The robot's face is a dark window that glows red when the toy is on. You're designing that window.

Origin in the middle of the head's seam; y up, z toward the face; mm. The head's opening, less 0.1 of play, has these half widths: 8.6 at y 18.4, 19.4 at 15.9, 23.6 at 8.9, 24.6 at 2.8, 24.4 at −4.2 and 18.4 at −10. It ends at y 18.8 and −11.1.

Round it runs a ledge 1.3 wide, 2.4 behind the rim's crest. The ledge is doubly curved, radius 41.2 across and 28.7 upright, with its apex at (0, 2, 16.7). Pillars have sockets at (±21.3, 0), 4.3 across at their floors, which lie at z 4.2; 2 mm screws come through them from behind and reach 4.7 further. The ledge is cut away within 2.5 of the screws' axes. Under the rim at the robot's own left edge (+x), y −0.5, is a free pocket 4.5 wide and 1.1 deep. A 5 mm red LED shines from about 19 behind.

Thumbs will press on it, up to 50 N. 200,000 a year.

Light has to pass while the head's inside stays hidden, so I use tinted clear ABS, moulded in a polished cavity.

The piece is an even 1.3 mm skin that follows the ledge's curvature. Even thickness keeps the tint even. It also leaves the visor's edge 1.1 mm behind the rim, where nails can't get under it. A pressing thumb loads the ledge and the pillars, not the screws.

Screws through the face would show, so two bosses, 4 mm across, reach back about 6.5 mm to the pillars. They are cored up to the skin, which limits sink marks and leaves enough depth for the screws. They sit near the edges, away from the middle of the glow.

The gate goes on the left edge, where the pocket under the rim hides its mark.

CAD program (CadQuery, mm):

```python
"""Visor."""

from math import cos, radians, sin, tan
import cadquery as cq

FINE_DRAFT = 0.5  # ribs, bosses and bores
PILOT_D = 1.6
BOSS_D = 4.2
VISOR_APEX, VISOR_APEX_Y, VISOR_R_ACROSS, VISOR_R_UP = 18, 2, 42.5, 30
VISOR_T = 1.3
WINDOW_TOP = [(0, 18.8), (8.6, 18.4), (15.7, 17.4), (19.4, 15.9), (21.9, 13.2), (23.6, 8.9), (24.6, 2.8), (24.4, -4.2)]
CHEEK = [WINDOW_TOP[-1], (20.8, -6.1), (18.4, -10)]
CHIN_Y = -11.1
VISOR_SCREW = (21.3, 0)
VISOR_SEAT = 4.2  # pillars reach forward to the visor's short bosses
SIDES = (1, -1)  # the robot's own left, right


def pair(x, *rest):
    return [(side * x, *rest) for side in SIDES]


def boss(at, d, zs, draft=FINE_DRAFT):
    """A round boss, or the core pin of a hole, d across at zs[0]."""
    height = zs[1] - zs[0]
    cone = cq.Solid.makeCone(d / 2, d / 2 - height * tan(radians(draft)), height, cq.Vector(*at, zs[0]))
    return cq.Workplane(obj=cone)


def pilot(at, zs, draft=FINE_DRAFT):
    """The cored hole in which a screw forms its thread: PILOT_D across, 2 mm under its mouth at zs[0]."""
    return boss(at, PILOT_D + 4 * tan(radians(draft)), zs, draft)


def mirrored(half):
    """An outline from its half at positive x."""
    return [*half, *((-x, y) for x, y in reversed(half) if x)]


def window():
    """The visor's outline."""
    right, left = CHEEK, [(-x, y) for x, y in CHEEK]
    return (
        cq.Workplane("XY")
        .spline(mirrored(WINDOW_TOP[::-1]))
        .threePointArc(left[1], left[2])
        .threePointArc((0, CHIN_Y), right[2])
        .threePointArc(right[1], right[0])
        .close()
    )


def behind_visor(depth):
    """All that lies more than depth behind the visor's face."""
    axis_z, r = VISOR_APEX - VISOR_R_ACROSS, VISOR_R_UP - depth
    start, top, end = [
        (VISOR_APEX_Y + r * cos(radians(a)), VISOR_APEX - VISOR_R_UP + r * sin(radians(a))) for a in (30, 90, 150)
    ]
    return (
        cq.Workplane("YZ")
        .moveTo(*start)
        .threePointArc(top, end)
        .lineTo(end[0], axis_z)
        .lineTo(start[0], axis_z)
        .close()
        .revolve(150, (0, axis_z), (1, axis_z))
        .rotate((0, 0, axis_z), (0, 1, axis_z), -75)
    )


def make_visor():
    visor = window().extrude(2 * VISOR_APEX).intersect(behind_visor(0)).cut(behind_visor(VISOR_T))
    for at in pair(*VISOR_SCREW):
        zs = (VISOR_SEAT, VISOR_APEX)
        visor = visor.union(boss(at, BOSS_D - 0.2, zs, -FINE_DRAFT).intersect(behind_visor(VISOR_T / 2)))
        visor = visor.cut(pilot(at, zs).intersect(behind_visor(VISOR_T)))
    return visor


result = make_visor()
```
